Each rotor of a toy drone is driven through a right angle at 5 to 1, and this is the large gear. Origin on the rotor axis at the arm's lower rim, z up.

The pinion's axis crosses the rotor axis at z 3.4. It has 10 teeth of module 0.3, 20° pressure angle, profile shift +0.3 and tip radius 1.89 mm. Its free teeth lie between 5.8 and 8.6 mm from the rotor axis.

The gear is fixed on a steel shaft, 1.46 mm across and knurled there, against a collar whose underside is at z 6.9. At rest the rotor's weight must stand on a bush face at z 0.7; in flight the shaft rises by 0.1 mm and the mesh must hold. The pod's inner wall has a radius of 8.8 mm.

The rotor turns at up to 8,200 rpm, with 5.3 mN m at the motor's current limit. Grease is applied once, at assembly. Make it light: we use 1.2 million a year.

Fifty teeth give the 5 to 1. At a pitch radius of 7.5 mm the tooth force is 5.3 / 7.5 = 0.7 N, which suits moulded acetal: it slides well on little grease and needs no cutting afterwards.

The teeth face down onto the pinion, from radius 7.3 to 8.2 mm. Each flank opens outward, because the pinion's involute rolls at a different height at each radius. Backlash is 0.08 mm.

The hub runs from z 0.7 to 6.9. Its foot stands on the bush, so the hub sets the depth of the mesh and a push on the rotor cannot jam the teeth. At rest 0.11 mm is left under the tooth tips. When the shaft rises by 0.1 mm, the teeth still overlap by about 0.46 mm.

The bore is 1.37 mm, a 0.09 mm press on the knurl. The web is 0.8 mm thick, with five 4.2 mm holes to save mass. Teeth and bore are formed on the same mould half, which keeps them concentric.

CAD program (CadQuery, mm):

```python
"""Crown gear. Teeth down, a gap toward -x. The flanks open outward, so that they roll on the pinion's involute at each radius."""

import math
import cadquery as cq

RIB_DRAFT = 0.6
MOTOR_Z = 3.4
MODULE, PRESSURE_ANGLE, PINION_TEETH, CROWN_TEETH = 0.3, 20, 10, 50
PINION_SHIFT = 0.3
BACKLASH = 0.08
CROWN_R, CROWN_TIP, CROWN_ROOT, CROWN_HUB_D, CROWN_HUB_Z = (7.3, 8.2), 1.33, 2.02, 3.3, (0.7, 6.9)
CROWN_WEB, CROWN_HOLES, CROWN_HOLE_D, CROWN_HOLE_R = 0.8, 5, 4.2, 4.7
SHAFT_D = 1.5
SHAFT_PLAY = 0.04
GRIP = 0.09


def tan(degrees):
    return math.tan(math.radians(degrees))


def pinion_half_angle(r):
    """Half the angle that a pinion tooth takes at radius r."""
    pitch_r, involute = MODULE * PINION_TEETH / 2, lambda a: math.tan(a) - a
    base_r = pitch_r * math.cos(math.radians(PRESSURE_ANGLE))
    thick = MODULE * (math.pi / 2 + 2 * PINION_SHIFT * tan(PRESSURE_ANGLE))
    return thick / (2 * pitch_r) + involute(math.radians(PRESSURE_ANGLE)) - involute(math.acos(min(base_r / r, 1)))


sections, web_z = [], MOTOR_Z + CROWN_ROOT
for r in CROWN_R:
    rolling = r * PINION_TEETH / CROWN_TEETH
    flank = math.tan(math.acos(MODULE * PINION_TEETH / 2 * math.cos(math.radians(PRESSURE_ANGLE)) / rolling))
    half = math.pi * r / CROWN_TEETH - rolling * pinion_half_angle(rolling) - BACKLASH / 2
    tip, root = (half + (h - rolling) * flank for h in (CROWN_TIP, CROWN_ROOT + 0.05))
    points = [(r, -tip, MOTOR_Z + CROWN_TIP), (r, tip, MOTOR_Z + CROWN_TIP), (r, root, web_z + 0.05), (r, -root, web_z + 0.05)]
    sections.append(cq.Wire.makePolygon([cq.Vector(*p) for p in points], close=True))

tooth = cq.Solid.makeLoft(sections, True)
teeth = (
    cq.Workplane("XY")
    .polarArray(0, 180 + 180 / CROWN_TEETH, 360, CROWN_TEETH)
    .eachpoint(lambda loc: tooth.moved(loc))
)

web = (
    cq.Workplane("XY", origin=(0, 0, web_z))
    .circle(CROWN_R[1] + 0.1)
    .polarArray(CROWN_HOLE_R, 0, 360, CROWN_HOLES)
    .circle(CROWN_HOLE_D / 2)
    .extrude(CROWN_WEB)
)

low_r, high_r = (CROWN_HUB_D / 2 - abs(z - web_z) * tan(RIB_DRAFT) for z in CROWN_HUB_Z)
hub = (
    cq.Workplane("XZ")
    .polyline([(0, CROWN_HUB_Z[0]), (low_r, CROWN_HUB_Z[0]), (CROWN_HUB_D / 2, web_z), (high_r, CROWN_HUB_Z[1]), (0, CROWN_HUB_Z[1])])
    .close()
    .revolve(360, (0, 0), (0, 1))
)

gear = (
    web.union(hub)
    .union(teeth)
    .faces(">Z")
    .workplane(origin=(0, 0, 0))
    .cskHole(SHAFT_D - SHAFT_PLAY - GRIP, SHAFT_D + 0.3, 90)
)

result = gear
```
